Two of these links, side by side, lift the washing head of a facade robot. With two lower links they form a parallelogram, so all four must have the same length between pins.

From the root pin, along the link:
- 0 and 480 mm: 8 mm pins, in flanged plastic bushes of 10 mm outside diameter, with 1 mm flanges on the outer side.
- 300 mm: a 10 mm cross pin with M5 threads in its ends butts against the inner face. The lifting screw pushes on it.
- Fork plates stand 13.2 mm outward of the inner face.

Load on each link: 64 N across its far end in normal use, 200 N at the drive's peak. It swings from −5° to 65°, slowly, in rain and cleaning solution. 100 a year.

Seen from the side this is a beam held at the root, pushed at 300 mm and loaded at 480 mm. Bending is greatest at the cross pin: 200 × 180 = 36 N m at peak.

A flat bar of 6061-T6 does it, laser-cut from 12 mm plate and 15 mm high. Round the cross pin it widens to 24 mm over a length of 32 mm, to back the pin's face and make up for the 5.5 mm screw hole. The highest bending stress is then just behind the wide part, at 284 mm: 34,000 / (12 × 15² / 6) = 76 MPa, well below yield.

The eyes have a 10 mm radius, which leaves 5 mm round each bush. The 12 mm thickness leaves 1.2 mm to the fork, enough for the bush's flange with 0.2 mm to spare. Rolled plate can be several tenths too thick, so it is measured first: where it is over 12.1 mm, the outer faces of the eyes are milled down to 12 mm before the seats are reamed.

Laser-cut holes would not hold the length closely enough. The bush seats are reamed in one jig that serves all four links.

The part in CadQuery (millimetres):

```python
"""Upper link."""

import cadquery as cq

CLEAR = {3: 3.4, 4: 4.5, 5: 5.5, 6: 6.6, 8: 9}
LEAD_IN = 0.5
LINK_L = 480
LUG = 300
LINK_T = 12
LINK_H = 15
LINK_EYE = 10
BUSH_D = 10

cross = LUG
cross_eye = 24
ends = [(0, 0), (LINK_L, 0)]

boss = (
    cq.Workplane("XY", origin=(cross, 0, 0))
    .box(cross_eye + 8, LINK_T, cross_eye)
    .edges("|Y")
    .fillet(4)
)

bar = (
    cq.Workplane("XZ", origin=(0, LINK_T / 2, 0))
    .moveTo(LINK_L / 2, 0)
    .rect(LINK_L, LINK_H)
    .extrude(LINK_T)
    .pushPoints(ends)
    .circle(LINK_EYE)
    .extrude(LINK_T)
    .union(boss)
    .pushPoints([(cross, 0)])
    .circle(CLEAR[5] / 2)
    .cutThruAll()
    .pushPoints(ends)
    .circle(BUSH_D / 2)
    .cutThruAll()
)

# Reamed holes with a lead-in at both ends
result = (
    bar.edges("%CIRCLE")
    .filter(lambda e: abs(e.radius() - BUSH_D / 2) < 1e-6)
    .chamfer(LEAD_IN)
)
```
